The steering gear of a 57 kg robot hangs low behind its front bumper and needs a shield against thresholds, stones and spray. Datum is the frame's underside at the front axle, on the centreline, 97 mm above the floor. Two frame tubes, 20 mm wide, run lengthwise 50 mm to either side and begin 55 mm ahead of the axle. M5 threads lie 30 mm to either side, at the axle and 150 mm behind it, and two encoder screws with 5.7 mm heads 18 mm to either side at 150 mm. Another cover begins 190 mm behind the axle. Two tow lugs, 8 mm thick, hang 18 mm to either side, about 140 mm ahead, down to 6 mm above the datum. A loudspeaker, 40 mm across behind its 50 mm flange, with M3 screws 62 mm apart that go into nuts pressed into the shield, must face the ground ahead on the right. Steered tyres stay 180 mm off the centreline. The robot may ground with half its weight. 100 a year.

Grounding is the load: 280 N between the tubes, whose inner sides are 80 mm apart. Spread over 100 mm of length, it bends the 4 mm sheet with about 21 MPa, a ninth of the yield of 5052 aluminium. This alloy also bends well and needs no coat that would scrape off.

The flat part is 124 mm wide, just enough to lie under both tubes. Ahead of the axle the sheet bends up by 20° for 110 mm, so that a threshold lifts the robot instead of catching an edge. Clear of the suspension, this ramp widens to 276 mm and shields most of the nose. It also sets the sheet's thickness: it stands out 110 mm beyond the tubes' ends, where 280 N across its tip would bend 2 mm sheet, 124 mm wide there, with about 370 MPa, nearly twice the yield of 193 MPa. So the sheet is 4 mm thick, which brings this down to 93 MPa. The flat's underside lies 93 mm above the floor, 2 mm lower than the next cover's, so its rear edge is bevelled by 2 mm to ride over a threshold when the robot backs. The designers of the frame and the loudspeaker are asked for screws to suit, 2 mm longer than for 2 mm sheet: four M5 x 10 and two M3 x 12.

Two slots, 10 mm wide and open to the front, let the plate rise past the tow lugs. The loudspeaker sits in a 42 mm hole in the ramp, where it faces forward and down and lies higher than the flat. Four 5.5 mm holes take the M5 screws, and two of 7.5 mm clear the encoder's screw heads.

The model, in build123d:

```python
"""Skid plate. Shields the steering; the loudspeaker sits in its ramp.

z = 0 is the floor, 97 mm under the datum; y runs to the rear from the front axle, and x to the robot's left."""

import math
from build123d import *

LUG_X = 18
LUG_T = 8
TUBE = 20
LOW_Z = 107
FLOOR_Z = LOW_Z - TUBE / 2
BELLY_BARS = (0, 150, 228, 368)
BELLY_X = 30
ENCODER_X = 18
SHEET = 4  # 2 would yield where the ramp leaves the tubes
TUB_Y = (190, 406)
SKID_BEND_Y, SKID_ANGLE, SKID_L, SPEAKER_AT, SPEAKER_SCREW = -62, 20, 110, (96, 64), 31
CRANK_Y = 150
X = Vector(1, 0, 0)
Z = Vector(0, 0, 1)
SIDES = (1, -1)


def moved_in(corners, inset, closed=True):
    """The corners of a path moved to its left by inset, with the radii that go with them."""
    at, out = [Vector(c[:2]) for c in corners], []
    for k, c in enumerate(corners):
        before = (at[k] - at[k - 1] if closed or k else at[1] - at[0]).normalized()
        after = (at[(k + 1) % len(at)] - at[k]).normalized() if closed or k < len(at) - 1 else before
        point = at[k] + Z.cross(before + after) * (inset / (1 + before.dot(after)))
        radius = [r - math.copysign(1, before.cross(after).Z) * inset for r in c[2:]]
        out.append((point.X, point.Y, *(r for r in radius if r > 0.2)))
    return out


def outline(corners, inset=0):
    """A face from corners (u, v) or (u, v, radius), moved in by inset."""
    turn = sum(a[0] * b[1] - b[0] * a[1] for a, b in zip(corners, [*corners[1:], corners[0]]))
    corners = moved_in(corners[::1 if turn > 0 else -1], inset)
    with BuildSketch() as s:
        Polygon(*[c[:2] for c in corners], align=None)
        for u, v, r in (c for c in corners if len(c) > 2):
            fillet(s.vertices().sort_by_distance((u, v, 0))[0], r)
    return s.sketch


def both(half):
    """Corners of the right half, and their mirror image."""
    return [*half, *[(-c[0], *c[1:]) for c in half[::-1] if c[0]]]


def pairs(x, *ys):
    return [(s * x, y) for y in ys for s in SIDES]


def bore(at, way, d, length, mode=Mode.SUBTRACT):
    """A round hole or boss in the piece being built, from at along way."""
    add(Solid.make_cylinder(d / 2, length, Plane(at, z_dir=way)), mode=mode)


def sheet_section(path, thickness):
    """Section of bent sheet: path is one face, and the metal lies to its left."""
    return outline([*path, *moved_in(path, thickness, closed=False)[::-1]])


SKID_RAMP = Plane((0, SKID_BEND_Y, FLOOR_Z - SHEET), x_dir=-X,
                  z_dir=(0, math.sin(math.radians(SKID_ANGLE)), math.cos(math.radians(SKID_ANGLE))))  # its underside; y runs forward

tip = SKID_RAMP.from_local_coords((0, SKID_L, 0))
with BuildPart() as p:
    with BuildSketch(Plane.YZ):
        add(sheet_section([(tip.Y, tip.Z), (SKID_BEND_Y, FLOOR_Z - SHEET, 2 * SHEET + 1), (TUB_Y[0] - 1, FLOOR_Z - SHEET)], SHEET))
    extrude(amount=62, both=True)
    chamfer(p.edges().group_by(Axis.Y)[-1].sort_by(Axis.Z)[0], SHEET / 2)  # the rear edge stands lower than the next cover
    with BuildSketch(SKID_RAMP):
        add(outline(both([(62, 14), (138, 36, 12), (138, SKID_L - 14, 12), (62, SKID_L)])))
    extrude(amount=SHEET)
    with BuildSketch(SKID_RAMP):
        with Locations(*pairs(LUG_X, SKID_L)):
            RectangleRounded(LUG_T + 2, 114, 2)
        with Locations(SPEAKER_AT):
            Circle(21)
            with Locations(*pairs(SPEAKER_SCREW, 0)):
                Circle(2.1)
    extrude(amount=SHEET, mode=Mode.SUBTRACT)
    for x, y in pairs(BELLY_X, *BELLY_BARS[:2]):
        bore((x, y, FLOOR_Z), -Z, 5.5, SHEET)
    for x, y in pairs(ENCODER_X, CRANK_Y):
        bore((x, y, FLOOR_Z), -Z, 7.5, SHEET)

result = p.part
```
